A telescopic leg of a lifting gantry is locked by a horizontal steel bolt. It passes from the outer, rising box into holes in the inner column. We need the part that guides this bolt in the outer box and takes its load. All depths count inwards from the inner face of the box wall.

- Bolt diameter 119.9 mm; it slides.
- The column's holed wall takes the bolt between 82 and 149 mm deep, and the part rises past it.
- Load on the bolt: 620 kN, vertical.
- Stiff frames cross the box, their near faces 480 mm above and below the bolt's axis.
- Two more frames, 63 mm above and below it, can be notched to suit.
- Guide pads at the bolt's height leave 380 mm of width.
- 20 a year.

The load enters about 116 mm from the wall, so it tries to tip the part as well as push it down. In a 76 mm plate against the wall the lever is 77 mm, and the tipping moment 48 kN m.

I therefore make the part 960 mm tall, to reach the stiff frames at both ends. They hold it with about 50 kN each. Half the moment, 24 kN m, then bends the plate at the bolt hole, where 120 mm of width is left: 207 MPa. In 51 mm plate the same sum passes 450 MPa, beyond what S355 bears.

The bending fades towards the ends, so the outline tapers from 240 mm at the bolt to 60 mm. It clears the guide pads by 70 mm on each side, and the column by 6 mm. It is cut from plate and welded in, with the hole bored to 120.2 mm for a sliding fit.

CAD program (build123d, mm):

```python
"""Lock boss, drawn lying flat: x runs up the leg, y across the wall.

The origin is on the bolt's axis in the plate's middle plane, 38 mm deep from the wall's inner face.
"""

from build123d import *

T76 = 76.2
RUN = 0.1
BOTH = (-1, 1)
LOCK_D = 120
LOCK_BOSS = (240, 960)
LOCK_BOSS_TIP = 60


def outline(*corners, mode=Mode.ADD):
    """A polygon in the sketch; a third number rounds that corner."""
    face = Face(Wire.make_polygon([c[:2] for c in corners]))
    for x, y, radius in (c for c in corners if len(c) == 3):
        face = face.fillet_2d(radius, [face.vertices().sort_by_distance((x, y, 0))[0]])
    add(face if face.normal_at().Z > 0 else -face, mode=mode)


def holes(points, d):
    with Locations(*points):
        Circle(d / 2, mode=Mode.SUBTRACT)


with BuildPart() as part:
    with BuildSketch():
        wide, long, tip = LOCK_BOSS[0] / 2, LOCK_BOSS[1] / 2, LOCK_BOSS_TIP / 2
        outline(*[(s * x, s * y) for s in BOTH for x, y in ((long, tip), (wide, wide), (-wide, wide), (-long, tip))])
        holes([(0, 0)], LOCK_D + 2 * RUN)
    extrude(amount=T76 / 2, both=True)

result = part.part
```
